Each 400 V bushing has a 20 mm brass stem, and the stem needs a shoulder on its oil side. Take heights from the underside of the bushing's lower porcelain.

- The porcelain has a hole 28 across, with two flats 25 apart, 10 deep.
- A pressboard washer, 28 x 42 x 2, lies under it.
- A copper link, 40 wide with a 21 hole, has its top face at -8. The stem is plain down to -10.

A nut at the stem's upper end pulls the shoulder up and so clamps the whole bushing to the cover. A second nut presses the link against the shoulder from below. Neither nut may turn the stem in the porcelain.

The joint carries 361 A continuously and 8 kA in a short circuit. It is dried once at 110 °C, then lies in oil at up to 100 °C for 25 years. We need 4,000 a year.

The shoulder has to clamp, conduct and keep the stem from turning. I turn it from brass bar. Brass brazes well to the stem, and it isn't magnetic, so the 361 A through its middle doesn't heat it as it would mild steel.

The flange is 42 x 6. It covers the pressboard washer and fills the height between washer and link. About 1,000 mm² of it touches the link: 361/1,000 = 0.36 A/mm².

Above the flange a 27 mm boss rises 10, which is 2 through the washer and 8 into the porcelain. Two flats, milled 24 apart, give it 1 mm of play there. The stem can turn about 5° before they catch.

The bore is reamed to 20.1. That leaves 0.05 a side for silver braze, over the full 16 mm of flange and boss.

The part in CadQuery (millimetres):

```python
"""LV collar. Its underside, which bears on the link, lies on z = 0; that is -8 from the porcelain's underside."""

import cadquery as cq

LV_KEY_D = 27
LV_KEY_FLATS = 24
LV_KEY_H = 10
LV_COLLAR_D = 42
LV_COLLAR_T = 6
LV_STEM_D = 20
SOLDER_GAP = 0.1


def keyed(diameter, flats, height, play=0.0):
    """A round with two flats, which keeps a bushing's stem from turning in its porcelain."""
    flat_sides = cq.Workplane("XY").rect(flats + play, 2 * diameter).extrude(height)
    return cq.Workplane("XY").circle((diameter + play) / 2).extrude(height).intersect(flat_sides)


collar = (
    cq.Workplane("XY")
    .circle(LV_COLLAR_D / 2)
    .extrude(LV_COLLAR_T)
    .union(keyed(LV_KEY_D, LV_KEY_FLATS, LV_COLLAR_T + LV_KEY_H))
    .cut(cq.Workplane("XY").circle((LV_STEM_D + SOLDER_GAP) / 2).extrude(LV_COLLAR_T + LV_KEY_H))
)

result = collar
```
